A dental syringe needs a hub that joins its barrel to the rear cap, just in front of a finger plate. Take z = 0 at the hub's rear face, forward positive.

- Cap: M10 x 0.5 screw entering from the rear, threaded from z = 1 to 6.2, with an 11.8 mm shoulder that seats on the rear face.
- Barrel: its end face, 10.4 to 11.2 mm across, seats at z = 6. The cap's end must stand 0.2 mm past this seat. The barrel has an M12 x 0.5 thread from z = 8.2 to 14.7, an 11.2 mm relief to 15.7, then a 12.5 mm body.
- Finger plate: its 18 mm round centre turns against the rear face.
- Room: the barrel's side opening starts at z = 18.5 and must stay uncovered. Fingers lie on both sides.
- Load: 50 N along the axis between barrel and cap, no yield at 75 N.
- Steam at 136 °C and dry heat at 180 °C; 8,000 a year.

Two threads on one axis make this a turned piece. I use C360 brass, polished and chromed, with the outside and both threads cut in one chucking so that barrel and cap line up.

The M10 thread runs from the rear face to the seat at z = 6. The M12 thread starts 0.8 mm in front of the seat, which leaves room for the tap's end. A 12.7 mm mouth, 2.2 mm deep, takes in the barrel's relief and the start of its body, so no thread shows.

The outside is 18 mm, matching the finger plate, and 16.5 mm long, which leaves 2 mm before the opening. Between the end bands it narrows to a 15.4 mm waist for the fingers. That still leaves 1.7 mm of wall outside the M12 thread. The waist is a shallow arc with 3 mm blends, which a pointed insert can follow.

CAD program (CadQuery, mm):

```python
"""Spool."""

import cadquery as cq

EDGE = 0.3  # break on edges
PITCH = 0.5  # of all threads inside the syringe
BARREL_THREAD_D = 12
SPOOL_D, SPOOL_L, WAIST_D, BAND_L, BLEND_R, SPOOL_NOSE_R = 18, 16.5, 15.4, 2.6, 3, 1
FLOOR_Z = 6  # the barrel seats here
MOUTH_D, MOUTH_L = 12.7, 2.2  # takes in the barrel's step and relief
TAP_ROOM = 0.8
CAP_THREAD_D = 10


def rims(*circles):
    """Test for the round edges that lie at (diameter, z)."""
    return lambda e: any(abs(2 * e.radius() - d) + abs(e.Center().z - z) < 1e-4 for d, z in circles)


core, mouth, thread_end = BARREL_THREAD_D - PITCH, SPOOL_L - MOUTH_L, FLOOR_Z + TAP_ROOM
spool = (
    cq.Workplane("XZ")
    .moveTo(CAP_THREAD_D / 2, 0)
    .lineTo(SPOOL_D / 2, 0)
    .lineTo(SPOOL_D / 2, BAND_L)
    .threePointArc((WAIST_D / 2, SPOOL_L / 2), (SPOOL_D / 2, SPOOL_L - BAND_L))
    .lineTo(SPOOL_D / 2, SPOOL_L)
    .lineTo(MOUTH_D / 2, SPOOL_L)
    .lineTo(MOUTH_D / 2, mouth)
    .lineTo(BARREL_THREAD_D / 2, mouth)
    .lineTo(BARREL_THREAD_D / 2, thread_end)
    .lineTo(core / 2, thread_end)
    .lineTo(core / 2, FLOOR_Z)
    .lineTo(CAP_THREAD_D / 2, FLOOR_Z)
    .close()
    .revolve(360, (0, 0, 0), (0, 1, 0))
)
spool = spool.edges("%CIRCLE").filter(rims((SPOOL_D, BAND_L), (SPOOL_D, SPOOL_L - BAND_L))).fillet(BLEND_R)
spool = spool.edges("%CIRCLE").filter(rims((SPOOL_D, SPOOL_L))).fillet(SPOOL_NOSE_R)
spool = spool.edges("%CIRCLE").filter(rims((SPOOL_D, 0))).chamfer(EDGE)

result = spool
```
